- Hooks the control cable of an arm prosthesis into the thumb lever of the hand. Supplied loose; the fitter puts it on.
- Cable side: 1.6 mm stainless wire rope, which fitters fasten by squeezing the terminal with a hand press.
- Lever side: a round seat of 4.86 mm, open to one side, above a slit 3.175 mm wide. The lever's rounded end reaches 5.2 mm from the seat's centre. Under the seat a groove 4.76 mm wide, its round top centred 4.1 mm from the seat's centre, widens the slit out to the lever's end, for the swing.
- It must swing 13° to each side in the slit.
- Pull: up to 267 N.
- Worn against clothing, and wetted daily.
- One with each hand, 400 a year.

A ball lets the cable swing and still hooks in without tools. It is 4.76 mm across: 0.1 mm free in the seat, and far too wide for the slit.

Behind it the neck is only 2 mm thick, to leave room for the swing, and runs to 6 mm from the ball's centre, past the lever's end. This is the weakest section: 267/3.14 = 85 MPa, well within what 304 bears. A 1 mm taper then leads up to the shank.

The shank is 3.2 mm across, with a 1.7 mm hole, 9 mm deep, for the rope. That leaves a wall of 0.75 mm for the press to squeeze. The whole reaches 18.5 mm from the ball's centre, slim enough to lie under a sleeve.

All of it is round about one axis, so it is turned from bar. Tumbling then takes off the edges that would catch on cloth.

The part in build123d (millimetres):

```python
"""Cable adapter."""

from build123d import *

BALL_D = 4.76
ADAPTER_NECK_D, ADAPTER_NECK_L, ADAPTER_TAPER = 2, 6, 1
ADAPTER_D, ADAPTER_L = 3.2, 18.5
CABLE_HOLE, CABLE_DEPTH = 1.7, 9  # for 1/16 inch wire rope

with BuildPart() as adapter:
    with BuildSketch(Plane.XZ):
        Polygon((0, 0), (ADAPTER_NECK_D / 2, 0), (ADAPTER_NECK_D / 2, ADAPTER_NECK_L), (ADAPTER_D / 2, ADAPTER_NECK_L + ADAPTER_TAPER),
                (ADAPTER_D / 2, ADAPTER_L), (0, ADAPTER_L), align=None)
    revolve()
    Sphere(BALL_D / 2)
    with Locations((0, 0, ADAPTER_L)):
        Hole(CABLE_HOLE / 2, CABLE_DEPTH)

result = adapter.part
```
